To support the ends of long plasterboard sheets, a hoist's cradle has an arm that slides out of each end of its beam, and 6,000 arms are needed a year. The arm runs in a lane 19.75 mm wide, 41 mm high and 1,140 mm long; measured from the beam's middle, an 8 mm spring pin enters from one side at 555 mm and mid-height and must lock the arm when it is home and when it is 533 and 838 mm out, a stop meets its tail 585 mm toward the other end, and its outer end carries a 38 mm wide cross-support, on a block 30 mm long, centred at 597 mm when home. The support may press down with 335 N.

The lane is narrow and tall, which suits a load that bends the arm downward. I take mild steel tube of 18 x 39 mm with a 1.5 mm wall, leaving 1.75 mm of play in width and 2 mm in height for paint and dust.

The arm is 1,201 mm long, from the stop at its tail to the outer face of the cross-support. At the longest setting 317 mm of it stay in the beam. The load then acts 865 mm beyond the beam's mouth: 335 N x 865 mm = 290 N·m, or just under 200 MPa against a yield of 235. That assumes half the sheet's weight on one arm; in practice the arm bends down by about 16 mm at the load, on top of the 5 mm or so that its play in the lane lets it drop, and the cradle's crossarms take over part of it.

Three 12 mm holes, 302, 607 and 1,140 mm from the tail, take the pin. The arm lies on the lane's floor, 1 mm below mid-height, so in 10 mm holes the pin would have no room to spare above it and might catch; 12 mm leaves 1 mm there. The holes go through one side wall at mid-height, where they weaken the tube least.

The part in OpenSCAD (millimetres):

```openscad
// Outrigger. Along z from its tail.

$fn = 96;
eps = 0.01;

BEAM_L = 1140;
SQUARE = 38;
SQUARE_WALL = 1.5;
OUTRIGGER_W = 18;
OUTRIGGER_H = 39;
OUTRIGGER_TAIL = 15;
TIP_X = 597;
OUTRIGGER_SETTINGS = [0, 533, 838];
SETTING_HOLE = 12;  // for an 8 mm pin; the arm lies 1 mm below the pin's middle
LOCK_X = 555;

tail = BEAM_L / 2 + OUTRIGGER_TAIL;

module rounded_rect(w, h, r) {
    offset(r = r)
        square([w - 2 * r, h - 2 * r], center = true);
}

// Rectangular tube along z.
module box_stock(w, h, wall, length) {
    difference() {
        linear_extrude(length)
            rounded_rect(w, h, wall + 1);
        translate([0, 0, -eps])
            linear_extrude(length + 2 * eps)
                rounded_rect(w - 2 * wall, h - 2 * wall, 1);
    }
}

module setting_holes() {
    for (setting = OUTRIGGER_SETTINGS)
        translate([OUTRIGGER_W / 2, 0, tail + LOCK_X - setting])
            rotate([0, 90, 0])
                cylinder(d = SETTING_HOLE, h = 8, center = true);
}

difference() {
    box_stock(OUTRIGGER_W, OUTRIGGER_H, SQUARE_WALL, tail + TIP_X + SQUARE / 2);
    setting_holes();
}
```
